- Front skin of the torso of a 1.7 kg walking robot that often falls on its face. It also holds the battery in place.
- Datum: middle of the shoulder axis; x back, y right, z up, in mm.
- Frame plate: front face at x -14. Four 2 mm screws come from behind at y ±40.5, z 16 and -36, and reach 7 past it.
- The rear shell meets it at x 12.
- Pack: 70 x 38 x 20, centre x -26.5, z -36.2. Two foam blocks, 6 thick, lie on its front at y ±26 and need 2 of squeeze.
- Through it pass 19 mm shoulder horns (on y), a 21.4 mm neck (on z) and the swinging hips below. Behind the neck a 1 mm camera lead turns with the head, 14.6 from the neck's axis and up to 90° each way from straight back.
- It carries a 51 x 38.5 hatch over two 17 x 8 x 4 sensor ports, a lamp board, and a camera looking 29° down (9 mm barrel, flats 8 apart).
- The arms' brackets begin at y ±50.
- 2,000 a year, indoors.

The chest has many openings and bosses, and 2,000 a year pays for a mould, so it is injection moulded in PC-ABS, 2 mm thick, and painted. The mould parts at x 12 and opens along x. The openings for neck, shoulders and hips all run out at that edge, so they need no slides. The front panel leans back 13.3°, but the walls of the hatch recess follow the line of draw. The camera's seat is sunk 0.25 mm into a wall that slopes 29° to that line. Edges square to the wall would hook 0.1 to 0.2 mm behind the line of draw where they face down. So the seat's edges slope 30° outward from square, which leaves 1° of draft, and the sunk tongue below the lens is cut along x.

At y ±48.5 the sides stay 1.5 mm clear of the arms' brackets.

Three ribs press on each foam block. They end at x -40.5, 4 mm in front of the cells, which squeezes the 6 mm foam by 2. In a fall most of the load goes through the shell and its four screw bosses to the frame, past the cells. The bosses widen toward the front wall and have 1.7 mm holes, 7.6 deep, for the screws to form their thread.

Two flats in the 9.1 mm camera bore keep the picture level. The camera also fits upside down, so check which way up it is before it is glued.

The part in build123d (millimetres):

```python
"""Chest."""

import math
from build123d import *

HIP = (5, 25.5, -64)  # roll axis: behind, beside and below the torso's origin
FACE = 17.5
CASE_DRAFT = 0.6
SHEET = 1.5
M2_PILOT = 1.6
FRONT_X = HIP[0] - FACE
CHEST_SCREWS = [(s * 40.5, z) for s in (1, -1) for z in (16, -36)]
WALL = 2
DRAFT = 1
FULL = None  # a corner or blend that takes all the room it has
TORSO_SEAM = 12
PANEL_TOP, PANEL_TILT = (-38.5, 23), 13.3  # the chest's front panel leans back
BELLY_TOP, BELLY_TILT = -39.3, 29
TORSO_SECTION = (48.5, 23.4)  # half width and top at the seam
COLLAR_TOP = 26.2
NECK_D = 21.4
HIP_WINDOW = [(-30, -80), (-26, -60, 8), (-13, -39, 8), (TORSO_SEAM, -38.4), (25, -38.8, 4), (26.5, -49.5, 2), (31, -52.5), (32, -80)]
HATCH_W, HATCH_H, HATCH_T, HATCH_DOWN, HATCH_GAP = 51, 38.5, 1.6, 40.8, 0.3
PORTS, PORT = (11, -11), (17, 8, 4)  # magnetic sensor ports under the hatch
MAGNET, HATCH_TONGUES, TONGUE_SIZE = (5, 2), (14, -14), (8, 2, 1.1)  # two magnets hold the hatch's top, two tongues its foot: width, reach, thickness
SLOT_W = 23
SLOT_H = 2.8
SLOT_Z = -43.8
CAMERA_D = 10
CHEST_CAMERA_DOWN = 22
CAMERA_BORE, CAMERA_FLATS = 9.1, 8.1  # the bezel seats on the wall, and two flats keep the camera level
CAMERA_LEAD_R = 14.6  # the head camera's lead turns with the head at this radius, clear of the neck servo's corners
BATTERY, BATTERY_R, BATTERY_Z, FOAM, FOAM_SQUEEZE = (70, 38, 20), 9, -36.2, (72, 28, 3), 1  # the pack lies between foam on the frame and foam under the chest's ribs
FOAM_BLOCK, BLOCK_SQUEEZE, CRADLE_Y, CRADLE_PITCH = (12, 20, 6), 2, 26, 4  # a block at each end of the pack, under three ribs
SHIELD = (70, 34, 0.5)  # insulating film between the cells and the frame
LAMP_X = -43
LAMP_SCREWS = (16, -16)


def front(x):
    """Sketch plane at x with (y, z) on it; its normal points backward."""
    return Plane((x, 0, 0), x_dir=(0, 1, 0), z_dir=(1, 0, 0))


def side(y):
    """Sketch plane at y with (x, z) on it; its normal points to -y."""
    return Plane((0, y, 0), x_dir=(1, 0, 0), z_dir=(0, -1, 0))


def level(z):
    return Plane.XY.offset(z)


def outline(points, plane=Plane.XY):
    """A face through corners (u, v) or (u, v, radius), with the plane's normal."""
    if sum(a[0] * b[1] - a[1] * b[0] for a, b in zip(points, [*points[1:], points[0]])) < 0:
        points = points[::-1]
    spots, corners, edges = [Vector(p[0], p[1]) for p in points], [], []
    for k, (p, v) in enumerate(zip(points, spots)):
        a, b = (spots[k - 1] - v).normalized(), (spots[(k + 1) % len(spots)] - v).normalized()
        r, half = p[2] if len(p) > 2 else 0, math.acos(a.dot(b)) / 2
        corners.append((v + a * (r / math.tan(half)), v + (a + b).normalized() * (r / math.sin(half) - r), v + b * (r / math.tan(half))) if r else (v, None, v))
    for (a, middle, b), after in zip(corners, [*corners[1:], corners[0]]):
        if middle is not None:
            edges.append(Edge.make_three_point_arc(a, middle, b))
        if (after[0] - b).length > 1e-6:
            edges.append(Edge.make_line(b, after[0]))
    return plane.from_local_coords(Face(Wire(edges)))


def oblong(u0, u1, v0, v1, r=0):
    return [(u0, v0, r), (u1, v0, r), (u1, v1, r), (u0, v1, r)]


def centred(u, v, w, h, r=0):
    return oblong(u - w / 2, u + w / 2, v - h / 2, v + h / 2, r)


def both(half, axis=0):
    """Half an outline and its mirror image in that coordinate."""
    return [*half, *(tuple(-c if i == axis else c for i, c in enumerate(p)) for p in half[::-1])]


def inset(points, by):
    """The outline moved inward all round."""
    turn = math.copysign(1, sum(a[0] * b[1] - a[1] * b[0] for a, b in zip(points, [*points[1:], points[0]])))
    spots, moved = [Vector(p[0], p[1]) for p in points], []
    for k, (p, v) in enumerate(zip(points, spots)):
        a, b = (Vector(0, 0, turn).cross(way).normalized() for way in (v - spots[k - 1], spots[(k + 1) % len(spots)] - v))
        at, r = v + (a + b) * (by / (1 + a.dot(b))), p[2] if len(p) > 2 else 0
        moved.append((at.X, at.Y, r and max(r - math.copysign(1, a.cross(b).Z * turn) * by, 0.2)))
    return moved


def prism(points, plane, depth, draft=0):
    """The outline extruded from the plane; with draft it narrows on its way."""
    if not draft:
        return Solid.extrude(outline(points, plane), plane.z_dir * depth)
    far = outline(inset(points, abs(depth) * math.tan(math.radians(draft))), plane.offset(depth))
    return Solid.make_loft([outline(points, plane).outer_wire(), far.outer_wire()], ruled=True)


def posts(spots, plane, d, depth, draft=0):
    """Round bosses or holes that start on the plane with diameter d; with draft they narrow on their way."""
    far = d - 2 * abs(depth) * math.tan(math.radians(draft))
    seats = [Plane(plane.from_local_coords(p[:2]), x_dir=plane.x_dir, z_dir=plane.z_dir * math.copysign(1, depth)) for p in spots]
    return [Solid.make_cone(d / 2, far / 2, abs(depth), seat) if draft else Solid.make_cylinder(d / 2, abs(depth), seat) for seat in seats]


def hull(rings, blends, wall=0.0):
    """A loft through sections of corners (x, y, z, rounding), from a flat crown to a flat base, blended at each section but the last.
    With wall: the room inside it, which runs past the base."""
    cage, n = [[Vector(*p[:3]) for p in ring] for ring in rings], len(rings[0])
    centre = sum((v for ring in cage for v in ring), Vector()) / (n * len(cage))

    def normal(loop):
        area = sum((a.cross(b) for a, b in zip(loop, [*loop[1:], loop[0]])), Vector()).normalized()
        return area * math.copysign(1, area.dot(sum(loop, Vector()) / len(loop) - centre))

    def sunk(i, j):
        walls = [normal([cage[a][b % n], cage[a][(b + 1) % n], cage[a + 1][(b + 1) % n], cage[a + 1][b % n]]) for a in (i - 1, i) if 0 <= a < len(cage) - 1 for b in (j - 1, j)]
        end, move = [(normal(cage[i]), wall if i else -wall)] if i in (0, len(cage) - 1) else [], Vector()
        for _ in range(12):
            move += sum((w * (-wall - move.dot(w)) for w in walls), Vector()) / len(walls)
            move += sum((w * (by - move.dot(w)) for w, by in end), Vector())
        return cage[i][j] + move

    def toward(a, b, size):
        return 0.5 if size is FULL else min(max(size - 0.7 * wall, min(size, 0.4)) / (b - a).length, 0.46)

    if wall:
        cage = [[sunk(i, j) for j in range(n)] for i in range(len(cage))]
    nets = [[q for j, v in enumerate(ring) for o in (ring[j - 1], None, ring[(j + 1) % n]) for q in [v if o is None else v + (o - v) * toward(v, o, sizes[j][3])]] for ring, sizes in zip(cage, rings)]
    nets = [[sum(cage[0], Vector()) / n] * (3 * n), *nets]
    bands, last, leaders = [], None, [k if rings[0][0][3] is FULL else k // 3 * 3 + 1 for k in range(3 * n)]
    for before, net, after, size in zip(nets, nets[1:], nets[2:], blends):
        start, end = ([p + (q - p) * toward(net[k], other[k], size) for p, q, k in zip(net, other, leaders)] for other in (before, after))
        if last and (last[1] - start[1]).length > 1e-6:
            bands.append([last, start])
        bands.append([start, net, end])
        last = end
    bands.append([last, nets[-1]])
    spans = [span for j in range(n) for span in ([3 * j, 3 * j + 1, 3 * j + 2], [3 * j + 2, (3 * j + 3) % (3 * n)]) if (last[span[0]] - last[span[-1]]).length > 1e-6]
    faces = [Face.make_bezier_surface([[row[k] for k in span] for row in band]) for band in bands for span in spans]
    ends = [Face(Wire([Edge.make_bezier(*(row[k] for k in span)) for span in spans])) for row in (bands[0][0], nets[-1])]
    return Solid(Shell(faces + ends))


CUT = Mode.SUBTRACT
ORIGIN = [(0, 0)]


def panel_x(z):
    return PANEL_TOP[0] + (z - PANEL_TOP[1]) * math.tan(math.radians(PANEL_TILT))


def belly_x(z):
    return panel_x(BELLY_TOP) + (BELLY_TOP - z) * math.tan(math.radians(BELLY_TILT))


def facing(x, z, tilt):
    """A plane on the torso's front at (x, z), with u across and v up; its normal points inward."""
    return Plane((x, 0, z), x_dir=(0, 1, 0), z_dir=(math.cos(math.radians(tilt)), 0, math.sin(math.radians(tilt))))


PANEL = facing(*PANEL_TOP, -PANEL_TILT)
HATCH = PANEL.shift_origin(PANEL.from_local_coords((0, -HATCH_DOWN)))
BELLY = facing(panel_x(BELLY_TOP), BELLY_TOP, BELLY_TILT)
CHEST_LENS = BELLY.shift_origin(BELLY.from_local_coords((0, -CHEST_CAMERA_DOWN))).offset(0.25)
HATCH_SINK = HATCH_T + 1
HATCH_MAGNETS, MAGNET_X = [(19, -5), (-19, -5)], -41.3
HATCH_FOOT = HATCH.origin.Z - HATCH_H / 2 * math.cos(math.radians(PANEL_TILT))
PORT_FACE = HATCH.shift_origin(HATCH.from_local_coords((0, -4.4))).offset(HATCH_SINK)  # the ports lie flush in the floor under the hatch
PORT_Z = PORT_FACE.offset(PORT[2] / 2).origin.Z
BIB, BIB_SEAM = [(28.4, 25.2, 2), (21, 5.5, 3)], (0.9, 0.5)  # half the collar's front; width and depth of the seam round it
COLLAR_SEAM = (-27, 0.3)  # across the collar: a step, which leaves the mould where a groove would not
LENS_PANEL = (11.4, 9, 0.5)  # the sunk tongue under the chest's lens: width, reach and depth
LENS_EDGE = BELLY_TILT + DRAFT  # the edges of the lens's seat slope so far from square, to leave the mould along x


def chest_skin(wall=0.0):
    half, top = TORSO_SECTION
    panel = [(panel_x(22.5), 45.8, 22.5, 2), (panel_x(-30), 37.2, -30, 8), (panel_x(BELLY_TOP), 30, BELLY_TOP, 6)]
    flank = [(-20, half - 0.5, top - 0.5, 2.5), (-24, half - 0.7, -58, 9), (belly_x(-68.5), 36, -68.5, 8)]
    seam = [(TORSO_SEAM, half, top, 2.5), (TORSO_SEAM, half, -59.5, 9), (TORSO_SEAM, 37.5, -69.5, 8)]
    return hull([both(panel, 1), both(flank, 1), both(seam, 1)], [2.5, 8], wall)


def collar_skin(wall=0.0):
    bib = [(panel_x(z) - 2.1, y, z, r) for y, z, r in BIB]
    return hull([both(bib, 1), both([(-30, 29.2, COLLAR_TOP - 0.6, 2), (-30, 22, 4, 3)], 1), both([(TORSO_SEAM, 30, COLLAR_TOP, 2), (TORSO_SEAM, 23, 3, 3)], 1)], [2.5, 3], wall)


def torso_openings():
    """For the hips, the shoulder horns and the neck, each open toward the seam."""
    r = NECK_D / 2 + 0.7
    slot = [(-r, r, r), (TORSO_SEAM, r + 0.4), (18, r - 1, 3), (18, 1 - r, 3), (TORSO_SEAM, -r - 0.4), (-r, -r, r)]
    wide = CAMERA_LEAD_R + 2  # behind the neck, the camera's lead swings through the head's whole turn
    neck = both([(-r, r, r - 4), (-4, r), (-2.5, wide, 1.5), (TORSO_SEAM, wide + 0.3), (wide, 8, 6)], 1)
    return [prism(HIP_WINDOW, side(60), 120), prism(neck, level(15), 25), *(prism(slot, side(s * 40), -s * 30) for s in (1, -1))]


def light_slot(play=0.0):
    return inset(both([(SLOT_W / 2 + 0.6, SLOT_Z + SLOT_H / 2, 0.4), (SLOT_W / 2 - 2, SLOT_Z - SLOT_H / 2, 1)]), play)


def lens_bore(mouth, start=-1, length=5, play=0.0):
    plane = mouth.offset(start)
    return posts(ORIGIN, plane, CAMERA_BORE - play, length)[0] & prism(centred(0, 0, CAMERA_FLATS - play, CAMERA_D), plane, length)


def lens_panel():
    """It follows the belly's curve, and leaves a seat for the bezel. Its walls follow the line of draw."""
    (width, reach, depth), top = LENS_PANEL, CHEST_LENS.origin.Z
    tongue = prism(both([(width / 2, top), (width / 2, top - reach * math.cos(math.radians(BELLY_TILT)), 5)]), front(-46), 12, DRAFT)
    return tongue - posts(ORIGIN, CHEST_LENS.offset(-0.2), CAMERA_D + 0.2, 3, -LENS_EDGE)[0] - chest_skin(depth)


def hatch_recess(wall=0.0):
    """Its walls follow the line of draw, so that it leaves the mould."""
    rim = inset(centred(0, HATCH.origin.Z, HATCH_W, HATCH_H * math.cos(math.radians(PANEL_TILT)), 2.5), -HATCH_GAP - wall - 0.2)
    return prism(rim, front(-60), 25, DRAFT) & prism(centred(0, 0, 90, 90), HATCH.offset(HATCH_SINK + wall), -20)


def port_pockets(wall=0.0):
    """Their walls follow the line of draw, and their floors lean with the ports."""
    floor = prism(centred(0, 0, 90, 90), PORT_FACE.offset(PORT[2] + wall), -PORT[2] - wall - (1 if not wall else -1))
    return [prism(centred(y, PORT_Z, PORT[0] + 0.3 + 2 * wall, PORT[1] + 1 + 2 * wall, 3.8 + wall), front(-55), 20) & floor for y in PORTS]


def hatch_tongues(play=0.0):
    """With play: their pockets, which are open to the inside of the chest."""
    width, reach, thickness = TONGUE_SIZE
    depth = prism(centred(0, 0, 90, 90), HATCH.offset(HATCH_SINK - thickness - play / 8), 8 if play else thickness)
    return [prism(centred(y, HATCH_FOOT, width + play, 2 * reach + 2 * play, 0.5), front(-60), 25) & depth for y in HATCH_TONGUES]


def battery_cradle():
    """Six forks guide the pack's top and underside, and two ribs its ends. In front they stay 4 off the cells and press on the foam blocks, so that a fall's load goes round the pack to the frame"""
    length, height, _ = BATTERY
    forks = [prism(oblong(y - 0.5, y + 0.5, -68, BATTERY_Z + height / 2 + 6), front(BATTERY_X + 1), -28, -0.5) for s in (1, -1) for k in (-1, 0, 1) for y in [s * CRADLE_Y + k * CRADLE_PITCH]]
    floor = BATTERY_X - BATTERY[2] / 2 - FOAM_BLOCK[2] + BLOCK_SQUEEZE
    pocket = prism(oblong(floor, FRONT_X, BATTERY_Z - height / 2 - 0.1, BATTERY_Z + height / 2 + 0.1, BATTERY_R), side(length / 2), length)
    ends = [prism(centred(s * (length / 2 + 2.9), CHEST_SCREWS[1][1], 5.2, 1.1), front(BATTERY_X + 4), -26, -0.5) for s in (1, -1)]
    return [fork - pocket for fork in forks] + ends


SHIELD_X = FRONT_X - SHEET - FOAM[2] + FOAM_SQUEEZE - SHIELD[2]
BATTERY_X = SHIELD_X - BATTERY[2] / 2

with BuildPart() as part:
    add(chest_skin())
    add(prism(inset(both(BIB), -BIB_SEAM[0]), front(-46), 10, DRAFT) & prism(centred(0, 0, 90, 90), PANEL.offset(BIB_SEAM[1]), -10), mode=CUT)
    ahead = prism(centred(0, 0, 90, 90), front(COLLAR_SEAM[0]), -30)
    add([collar_skin() - ahead, collar_skin(COLLAR_SEAM[1]) & ahead])
    add([chest_skin(WALL) - hatch_recess(WALL), collar_skin(WALL) - hatch_recess(WALL)], mode=CUT)
    inside = chest_skin(WALL / 2)
    bosses = posts(CHEST_SCREWS, front(FRONT_X - SHEET), 4.2, -40, -0.6) + posts([(y, SLOT_Z) for y in LAMP_SCREWS], front(LAMP_X), 4.2, -12, -DRAFT)
    add([boss & inside for boss in bosses + battery_cradle()])
    add(port_pockets(1.3))
    add(posts(HATCH_MAGNETS, front(MAGNET_X + MAGNET[1] + 1.4), MAGNET[0] + 2.6, -MAGNET[1] - 1.3) + posts(HATCH_MAGNETS, front(MAGNET_X + 1.4), MAGNET[0] + 5, -2))
    add([hatch_recess(), lens_bore(CHEST_LENS), *torso_openings()], mode=CUT)
    add(posts(ORIGIN, CHEST_LENS, LENS_PANEL[0] - 0.6, -2, -LENS_EDGE), mode=CUT)
    add(lens_panel(), mode=CUT)
    add(port_pockets() + hatch_tongues(0.6), mode=CUT)
    add([prism(centred(y, PORT_Z, 5.4, 3.4, 0.8), front(-48), 10) for y in PORTS], mode=CUT)  # for the ports' leads with their plugs
    add(posts(HATCH_MAGNETS, front(MAGNET_X + MAGNET[1] + 0.1), MAGNET[0] + 0.1, -4) + posts(HATCH_MAGNETS, front(MAGNET_X + 0.1), MAGNET[0] + 3, -3), mode=CUT)
    add(prism(light_slot(), front(-56), 10), mode=CUT)
    add(posts(CHEST_SCREWS, front(FRONT_X - SHEET), M2_PILOT + 0.1, -7.6, CASE_DRAFT) + posts([(y, SLOT_Z) for y in LAMP_SCREWS], front(LAMP_X), M2_PILOT, -5.6), mode=CUT)

result = part.part
```
